Set by a fingertip, this part keeps a drive tray's release button from being pressed far enough to unlatch. It rides on a cross bar of the handle, 4.8 mm thick. Sizes are in mm, from the bar's left end, its front face and mid-height. Two slots pass through the bar from 1.55 to 10.05, at heights 2.9 to 4.65 above and below the middle. A bead of 1.35 diameter, for the click between positions, is 4.9 along, 1.1 up, and 7.2 to 8.5 behind the face; a clear slot in front of it spans 2.5 to 7.3, from 1.5 below to 1.35 above the middle. The button's flank is 12.3 along, open to 3.4 above and below the middle, and its front wall lies from 5.5 to 3.6 in front of the face. Pressed with 30 N, the button must stop within 1 mm. If the lock is set while the handle is open, shutting the handle must not break anything. The unit's door is 7 in front of the bar. 100,000 a year.

It slides, snaps in and clicks, so acetal suits: slippery and springy. The mould needs no slides.

A hollow cap, 8.8 by 9, lies on the bar with a grip rib at its left end. Two legs 6.4 wide go through the 8.5 slots, which gives 2 mm of travel between stops, and barbs of 0.6 hold behind the bar.

A bolt projects 1.7 from the right side. Set, it reaches 1.2 into the button and stops it after 0.5. At 30 N, about 1.1 from the root, the bolt sees 30 × 1.1 × 6 / (5.2 × 3²) = 4 MPa. Its back is a ramp: if the handle is shut with the lock set, the button's edge pushes the slider off.

For the click a post about 12 long carries a rounded rib that overlaps the handle's bead by 0.45. Post and rib are 1.7 deep together, with the rib's crest about 1 from the neutral axis, so the strain is 3 × 1 × 0.45 / 12² = 0.9%, low enough for repeated use.

The model, in CadQuery:

```python
"""Lock slider, drawn with the lock off. The bar's left end is at x = 15.5, its front face at y = -20.5 and its mid-height at z = 0; y runs to the back."""

import math

import cadquery as cq

HALF = 13.5
FRONT = -25.5
RECESS = -20.5
FACE = -15.5
PLAY = 0.2
DRAFT = 0.6
LEVER_Y = FACE - PLAY
BUTTON_Y = -26
SLIDER_XS = (16.5, 25.3)
SLIDER_Z = 4.5
SLIDER_Y = RECESS - 0.1
LEG_XS = (17.1, 23.5)
LEG_Z = 3.4
BARB = 0.6
BOLT_X = 27
BOLT_Y = -23.6
BOLT_Z = 2.6
POST_X = 19.4
POST_Y = -12
POST_Z = 0.2
POST = (2, 1)
BEAD_D = 1.35


def block(xs, z, ys, draft=DRAFT, radius=0):
    """A drafted block: xs by +-z at the first y, narrowing toward the second."""
    plane = cq.Plane(origin=(sum(xs) / 2, ys[0], 0), xDir=(1, 0, 0), normal=(0, ys[1] - ys[0], 0))
    part = cq.Workplane(plane).rect(xs[1] - xs[0], 2 * z).extrude(abs(ys[1] - ys[0]), taper=draft)
    if radius:
        part = part.edges("not #Y").fillet(radius)
    return part


def leg_waist():
    return block(LEG_XS, HALF, (SLIDER_Y, FACE + 2))


def post_section(y):
    """The detent post's outline at y: a bead on a bar, wider toward the front."""
    grow = (POST_Y - y) * math.tan(math.radians(DRAFT))
    radius = BEAD_D / 2 + grow
    foot = math.sqrt(radius**2 - grow**2)
    half, bottom = POST[0] / 2 + grow, -POST[1] - grow
    return (
        cq.Workplane("XZ", origin=(POST_X, y, POST_Z))
        .moveTo(-foot, grow)
        .lineTo(-half, grow)
        .lineTo(-half, bottom)
        .lineTo(half, bottom)
        .lineTo(half, grow)
        .lineTo(foot, grow)
        .threePointArc((0, radius), (-foot, grow))
        .close()
        .val()
    )


(x0, x1), top, barb = SLIDER_XS, FRONT + 0.3, LEVER_Y + PLAY
slider = block(SLIDER_XS, SLIDER_Z, (SLIDER_Y, top), 1, 0.6).faces("<Y").edges().chamfer(0.3)
slider = slider.union(block((x0, x0 + 2), SLIDER_Z, (SLIDER_Y, BUTTON_Y), 1, 0.6))  # grip rib

bolt = (
    cq.Workplane("XY")
    .polyline([(x1 - 1, SLIDER_Y), (x1, SLIDER_Y), (BOLT_X, BOLT_Y + 0.5), (BOLT_X, BOLT_Y), (x1 - 1, BOLT_Y)])
    .close()
    .extrude(BOLT_Z, both=True)
)
slider = slider.union(bolt)  # on its ramp, shutting the lever pushes a set lock off
slider = slider.cut(block((x0 + 1.2, x1 - 1.2), LEG_Z, (SLIDER_Y, top + 1.2)))

for side in (1, -1):  # snap legs
    leg = [(SLIDER_Y, LEG_Z), (SLIDER_Y, SLIDER_Z - 0.1), (barb, SLIDER_Z), (barb, SLIDER_Z + BARB),
           (barb + 0.5, SLIDER_Z + BARB), (barb + 1.7, SLIDER_Z - 0.3), (barb + 1.7, LEG_Z + 0.1)]
    slider = slider.union(
        cq.Workplane("YZ", origin=(x0, 0, 0))
        .polyline([(y, side * z) for y, z in leg])
        .close()
        .extrude(x1 - x0)
        .intersect(leg_waist())
    )

# detent post
post = cq.Solid.makeLoft([post_section(POST_Y), post_section(top + 1)])
slider = slider.union(cq.Workplane(obj=post))

result = slider
```
